- Couples a ball nut to the vertical slide of a laser cutting head.
- Datum: the slide's flat back face. The screw's axis is vertical, 33 mm behind it.
- Ball nut: body 28 mm in diameter and 47 mm long below a 10 mm flange. The flange is 48 mm across with flats at 40, the flats parallel to the slide, and has six holes for M5 screws on a 38 mm circle: two on the diameter parallel to the slide, and four at 45 degrees to it.
- At the bottom of travel the nut's lower end must meet a rubber ring, 26 mm across; nothing else may touch first.
- Behind: a fixed plate, 60 mm from the datum. To the sides: guide parts, 100 mm apart.
- Thrust: 720 N rated, 2150 N peak, up or down.
- The nut must be able to align with the screw at assembly.
- 300 a year.

Peak thrust acts 33 mm off the slide, so the seat must resist 2150 x 33 = 71 N m. A solid block of 6061-T6, 70 x 56 x 40 mm, does this with four M6 screws from the slide's front, in two rows 20 mm apart. The upper pair sees about 1.1 kN a screw, which M6 holds easily.

The block is milled from bar. It ends 4 mm short of the fixed plate behind. Its 40 mm height leaves the last 7 mm of the nut's body free, so the nut itself meets the rubber ring.

The bore is 28.5 mm for a 28 mm body. That quarter millimetre all round lets the nut find the screw's line before its six M5 screws are tightened; a close fit would force the screw sideways. The thrust passes through the flange and its screws, not the bore. The M5 threads are 13 mm deep.

CAD program (CadQuery, mm):

```python
"""Nut seat, drawn where it stands in the machine: z is up from the floor, the slide's back face lies at y = -120, and the screw's axis at x = 0, y = -87."""

import math
import cadquery as cq


def row(count, pitch, middle=0.0):
    return [middle + (k - (count - 1) / 2) * pitch for k in range(count)]


def grid(us, vs):
    return [(u, v) for u in us for v in vs]


PITCH = {3: 0.5, 4: 0.7, 5: 0.8, 6: 1, 8: 1.25, 10: 1.5, 12: 1, 20: 2.5, 24: 3}  # M12 is the fine thread
LEAD_IN = 0.5
RAILS = {  # width, height, waist, hole pitch, screw, counterbore depth, block top, gap, block width, length, steel length, hole pitches, thread depth
    30: dict(w=28, h=26, waist=20.5, pitch=80, screw=8, sink=12, top=45, gap=6, wide=60, long=97.4, steel=70, holes=(40, 40), deep=10),
    25: dict(w=23, h=22, waist=16.6, pitch=60, screw=6, sink=9, top=40, gap=5.5, wide=48, long=84, steel=58, holes=(35, 35), deep=8),
    20: dict(w=20, h=17.5, waist=14.6, pitch=60, screw=5, sink=8.5, top=30, gap=4.6, wide=44, long=77.5, steel=50.5, holes=(36, 32), deep=6),
}
BASE_BACK = -RAILS[25]["top"]
BASE = 20
BASE_FACE = BASE_BACK - BASE
RISER = 30
SLIDE_BACK = BASE_FACE - RAILS[20]["top"] - RISER
SCREW_Y = -87
NUT_TOP = 1101
NUT_FLANGE = 10
NUT_SEAT = 40
NUT_HOLES = [(19 * math.cos(math.radians(a)), 19 * math.sin(math.radians(a))) for a in (0, 45, 135, 180, 225, 315)]
NUT_SEAT_SCREWS = grid(row(2, 52), row(2, 20, NUT_TOP - NUT_FLANGE - NUT_SEAT / 2))


def bore(body, face, points, d, depth):
    return body.cut(face.pushPoints(points).circle(d / 2).extrude(-depth))


def tap(body, face, points, d, depth):
    """A blind thread, with the core hole two pitches deeper."""
    body = bore(body, face, points, round(d - PITCH[d] + 0.01, 1), depth + 2 * PITCH[d])
    return bore(body, face, points, d, depth)


def fitted(body, face, points, d, depth):
    """A bore with a lead-in at its mouth."""
    body = bore(body, face, points, d, depth)
    return body.faces(">Z").edges("%CIRCLE").chamfer(LEAD_IN)


top = NUT_TOP - NUT_FLANGE
nut_face = cq.Workplane("XY", origin=(0, SCREW_Y, top))
slide_face = cq.Workplane("XZ", origin=(0, SLIDE_BACK, 0))

seat = cq.Workplane("XY", origin=(-35, SLIDE_BACK, top - NUT_SEAT)).box(
    70, BASE_FACE - 4 - SLIDE_BACK, NUT_SEAT, centered=False
)
seat = fitted(seat, nut_face, [(0, 0)], 28.5, NUT_SEAT)  # the nut finds the screw's line before it is tightened
seat = tap(seat, nut_face, NUT_HOLES, 5, 13)
seat = tap(seat, slide_face, NUT_SEAT_SCREWS, 6, 14)

result = seat
```
